An angler's rig rides out on a bait boat, and its line must be held lightly until the boat has taken it to the spot. This part sits on the front rim of the bait tub and holds the line.

- Line: 0.30 to 0.35 mm, put in by hand from the port side, often in the dark.
- It must slip out towards the stern at roughly 2 to 3 N.
- The rim is 2 mm thick, with a flat about 15 mm deep fore and aft.
- Two 2.4 mm holes in the rim, 13 mm apart athwartships, 2 mm forward of the part's centre; reachable from below.
- Sun, rain and wet bait.
- 150 a year.

The grip comes from a leaf that is part of the clip. It is the roof of a 6.4 x 1.8 mm window, 1.7 mm thick and free at its port end. A slit leads in there, 1 mm at the mouth and narrowing to 0.2 mm, so fingers find it without light.

A 0.30 mm line lifts the leaf by 0.1 mm. As a cantilever about 7 mm long and 5.5 mm wide it presses with some 3.7 N; with friction of 0.25 on both sides the line slips at about 2 N, and a 0.35 mm line nearer 3. This must be tested, and on every clip: printing holds the slit to about 0.1 mm at best, which is the whole lift, so a 0.30 mm line may slip at anything from nothing to nearly 4 N. A clip that lets go well outside 2 to 3 N is scrapped.

Without a stop at the inner end of the slit, a sideways pull of about 2.6 N draws the line on into the window, where it lies loose. So a stop 1.2 mm high is printed on the window's floor, next to the leaf's thick port end. With a straight face it would have to stand 0.2 mm clear of the leaf, which printing can make 0.3 mm, and the line would drop into that gap. Both faces are therefore bent to a vee 1 mm deep, about 0.4 mm apart. A taut line can't follow the vee: it rests on the stop's two tips, fore and aft, and some 4 mm of it stays under the leaf even if the gap prints at 0.5 mm. It lies there about 7 mm from the leaf's root, the length used for the grip above.

PETG is tough enough to flex. The clip is printed solid, standing on its forward face, so the leaf bends along the layers and neither the slit nor the vee needs support. Two 2.2 mm tapping screws come up through the rim into blind holes, which run through the 21 x 11 mm base into the body above and leave the top smooth. Orange makes it easy to see.

CAD program (CadQuery, mm):

```python
"""Line clip. The window's roof is a leaf, free at its port end. The rig's loop is drawn sideways into the slit there, lifts the leaf by a tenth, and pulls out astern at about 2 N."""

import cadquery as cq

CLIP_W = 21
CLIP_L = 11
CLIP_BASE = 3
CLIP_H = 10
CLIP_CORNER = 1.3
CLIP_TAB_FOOT, CLIP_TAB_TOP = (20.4, 7), (9, 5.3)  # width and depth
CLIP_WINDOW, CLIP_ROOF = (6.4, 1.8), 8.3
CLIP_MOUTH, CLIP_THROAT, CLIP_LAND = 1, 0.2, 1.5  # slit for a line of 0.3 to 0.35
CLIP_STOP, CLIP_VEE, CLIP_GAP = (5.8, 1.2), 1, 0.4  # depth and height of the stop; the vee keeps the line out of the gap between stop and leaf
CLIP_SCREWS = [(x, 2) for x in (-6.5, 6.5)]
PILOT_HOLE = {2.2: 1.9, 2.9: 2.3}

(width, height), front = CLIP_WINDOW, CLIP_L / 2
floor = CLIP_ROOF - height
mouth = (CLIP_TAB_FOOT[0] + (CLIP_TAB_TOP[0] - CLIP_TAB_FOOT[0]) * (floor - CLIP_BASE) / (CLIP_H - CLIP_BASE)) / 2

base = cq.Workplane("XY").box(CLIP_W, CLIP_L, CLIP_BASE, centered=(True, True, False))
tab = (
    cq.Workplane("XY", origin=(0, front - CLIP_TAB_FOOT[1] / 2, CLIP_BASE))
    .rect(*CLIP_TAB_FOOT)
    .workplane(offset=CLIP_H - CLIP_BASE)
    .center(0, (CLIP_TAB_FOOT[1] - CLIP_TAB_TOP[1]) / 2)
    .rect(*CLIP_TAB_TOP)
    .loft()
)
outline = (
    cq.Workplane("XY")
    .box(CLIP_W, CLIP_L, CLIP_H, centered=(True, True, False))
    .edges("|Z")
    .chamfer(CLIP_CORNER)
)

# window and slit
window = (
    cq.Workplane("XZ", origin=(0, 0, floor))
    .polyline([
        (width / 2, 0),
        (width / 2, height),
        (-width / 2, height),
        (-width / 2, CLIP_THROAT),
        (-width / 2 - CLIP_LAND, CLIP_THROAT),
        (-mouth, CLIP_MOUTH),
        (-mouth, 0),
    ])
    .close()
    .extrude(CLIP_L, both=True)
)

middle = CLIP_STOP[0] / 2
vee = (  # vee on the leaf's thick end
    cq.Workplane("XY", origin=(-width / 2, front - middle, floor))
    .polyline([(0, 0), (-2 * CLIP_VEE, -2 * middle), (width / 2, -2 * middle), (width / 2, 2 * middle), (-2 * CLIP_VEE, 2 * middle)])
    .close()
    .extrude(height)
)
stop = (  # the stop, its tips fore and aft
    cq.Workplane("XY", origin=(CLIP_GAP - width / 2, front - middle, floor))
    .polyline([(0, 0), (-CLIP_VEE, -middle), (width - CLIP_GAP, -middle), (width - CLIP_GAP, middle), (-CLIP_VEE, middle)])
    .close()
    .extrude(CLIP_STOP[1])
)
screws = cq.Workplane("XY").pushPoints(CLIP_SCREWS).circle(PILOT_HOLE[2.2] / 2).extrude(5.2)

result = base.union(tab).intersect(outline).cut(window).cut(vee).union(stop).cut(screws)
```
